Each fork of our 1.5 t pallet truck is lifted by a crank, and you have its hub: the piece that joins the crank's levers and turns on a fixed 20 mm pin.

Measure along the pin from the middle of the fork. The pin is held in ribs whose inner faces are at ±70; leave 4 mm at each end. At the end nearer the truck's middle a thrust washer and shims go in there; at the other the gap stays free. Two wrapped bushes, 20 × 23 × 15, go in, one from each end. The long lever is 15 mm thick, reaches 270 mm to its outer pin and sits at the end nearer the truck's middle. Two short levers, 10 mm thick, stand at ±23 and take the push rod between them. All three are welded to the hub; their ends round the pin are 80 mm across, and the hub must pass through them with metal left to weld.

A rod pushes with up to 26 kN, and the torque from short to long levers peaks at 1.8 kN m. The crank swings 26° per lift. 600 a year.

Torque decides the diameter. It enters at the two short levers and leaves at the long one, so the hub between them works as a torsion tube. With 50 mm outside and 23 inside, the section modulus is π(50⁴ − 23⁴) / (16 × 50) = 23,400 mm³, and 1.8 kN m gives 77 MPa. S355 takes that easily and welds well to the levers. The levers keep 15 mm of metal round it.

I turn it from thick tube: face to 132 mm, which leaves the 4 mm at each end, and chamfer. The bore is one plain 23 mm diameter from end to end, so both bush seats can be reamed in a single pass. That happens after welding, which would pull a finished bore out of round. A 0.5 mm chamfer at each mouth leads the bushes in.

The rod puts 13 kN on each bush. The long lever adds 1,800 / 270 = 6.7 kN, roughly square to that, on the bush inside it: hypot(13,000, 6,700) / (20 × 15) = 49 N/mm².

The part in FreeCAD (millimetres):

```python
"""Crank hub."""

import FreeCAD as App
import Part
from FreeCAD import Vector

PLATE = 10
PIN = 20
LEAD_IN = 0.5
SHIM_T = 2
SHIM_PLAY = 0.5
THRUST_T = 1.5
SIDE_PLAY = SHIM_T + THRUST_T + SHIM_PLAY
BUSH_SEAT = {35: 39, 20: 23, 16: 18}  # ISO 3547 wrapped bushes
FORK_W = 170
FORK_T = 5
FORK_IN = FORK_W / 2 - FORK_T
CRANK_HALF = FORK_IN - PLATE - SIDE_PLAY
CRANK_HUB = 50


def rims(part, *diameters):
    """The full-circle edges of these diameters, outside or in a bore."""
    return [
        e for e in part.Edges
        if isinstance(e.Curve, Part.Circle) and e.isClosed() and round(2 * e.Curve.Radius, 2) in diameters
    ]


def round_tube(d, wall, length):
    base = Vector(0, 0, -length / 2)
    tube = Part.makeCylinder(d / 2, length, base)
    return tube.cut(Part.makeCylinder(d / 2 - wall, length, base))


hub = round_tube(CRANK_HUB, (CRANK_HUB - BUSH_SEAT[PIN]) / 2, 2 * CRANK_HALF)
hub = hub.makeChamfer(1, rims(hub, CRANK_HUB))
hub = hub.makeChamfer(LEAD_IN, rims(hub, BUSH_SEAT[PIN]))

result = hub
Part.show(result)
```
